A robot's drive wheel, 150 mm in diameter, needs its axle held on the inner side as well as the outer, by a piece that comes off to change the wheel. Taking the axle as datum, four posts with M5 threads end in one plane, 38 mm either side of the leg's centre line and 88 and 138 mm up the leg. In that same plane sits a bearing housing with a 30 mm spigot, 3 mm long, and four M3 threads on a 40 mm circle, at 45° to the leg. The tyre begins 14 mm outboard of the plane, and a cover's inner wall lies 7 mm inboard of it. That cover is held by two M3 screws, 42 mm either side of the axle and 4 mm below it. The wheel can shove sideways with 70 N at the bearing. Twenty a year, indoors.

Everything this piece joins lies in one plane, so a flat plate does it: 3 mm 6061-T6, laser-cut, with only the two M3 cover holes tapped. It lies on the post ends and takes the housing on the same face. That leaves 4 mm to the cover's wall.

The sideways shove decides the thickness. The plate bends about the lower posts, 88 mm from the axle: 70 N × 88 mm = 6.2 N m. There a window and the post holes leave two strips about 16 mm wide, with 49 mm³ of section between them, so the stress is about 126 MPa. Yield is about 240 MPa. At 2 mm it would reach 280 MPa and bend for good.

The 54 × 96 mm window saves 40 g, and its 16 mm corners avoid sharp notches. The housing's hole is 30.3 mm and the post holes 5.5 mm, so the bearing can settle in line with the axle before the screws are tightened.

CAD program (FreeCAD, mm):

```python
"""Fork plate. The origin is on the leg's centre line, 490 above the axle, and y runs down the leg; the face at z = 3 meets the posts and the housing."""

import math
import FreeCAD as App
import Part
from FreeCAD import Vector

LEG_LENGTH = 490
CLEAR = {3: 3.4, 4: 4.5, 5: 5.5, 6: 6.6}  # clearance holes
HUB_SCREWS = [(-42, 494), (42, 494)]
FORK_T = 3
FORK_POSTS = [(u, s) for u in (-38, 38) for s in (352, 402)]
HUB_PCD = 40


def sin(a):
    return math.sin(math.radians(a))


def cos(a):
    return math.cos(math.radians(a))


def ring_of(pcd, count, start=0):
    return [(pcd / 2 * cos(start + 360 * k / count), pcd / 2 * sin(start + 360 * k / count)) for k in range(count)]


def outline(points):
    """A face through (x, y, corner radius)."""
    corners = []
    for i, (x, y, r) in enumerate(points):
        p = Vector(x, y, 0)
        before = Vector(*points[i - 1][:2], 0) - p
        after = Vector(*points(i + 1) [:2], 0) - p if callable(points) else Vector(*points[(i + 1) % len(points)][:2], 0) - p
        before.normalize()
        after.normalize()
        half_angle = before.getAngle(after) / 2
        bisector = before + after
        bisector.normalize()
        setback = r / math.tan(half_angle)
        middle = p + bisector * (r / math.sin(half_angle) - r)
        corners.append((p + before * setback, middle, p + after * setback))
    edges = []
    for i, (start, middle, end) in enumerate(corners):
        edges.append(Part.Arc(start, middle, end).toShape())
        edges.append(Part.LineSegment(end, corners[(i + 1) % len(corners)][0]).toShape())
    return Part.Face(Part.Wire(edges))


def both_sides(half):
    """Mirrors the points (x, y, ...) of half an outline about x = 0."""
    return [*half, *[(-p[0], *p[1:]) for p in half[::-1] if p[0]]]


def spots(d, points):
    return [Part.makeCylinder(d / 2, FORK_T, Vector(x, y, 0)) for x, y in points]


def window(x, y, r=8):
    face = outline([(x[0], y[0], r), (x[1], y[0], r), (x[1], y[1], r), (x[0], y[1], r)])
    return face.extrude(Vector(0, 0, FORK_T))


HUB_SPOTS = [(u, LEG_LENGTH + s) for u, s in ring_of(HUB_PCD, 4, 45)]

fork = outline(both_sides([(47, 343, 8), (52, 503, 10), (20, 524, 20)])).extrude(Vector(0, 0, FORK_T))
cuts = [
    *spots(30.3, [(0, LEG_LENGTH)]),
    *spots(CLEAR[5], FORK_POSTS),
    *spots(CLEAR[3], HUB_SPOTS),
    *spots(3, HUB_SCREWS),
    window((-27, 27), (358, 454), 16),
]

result = fork.cut(cuts)
Part.show(result)
```
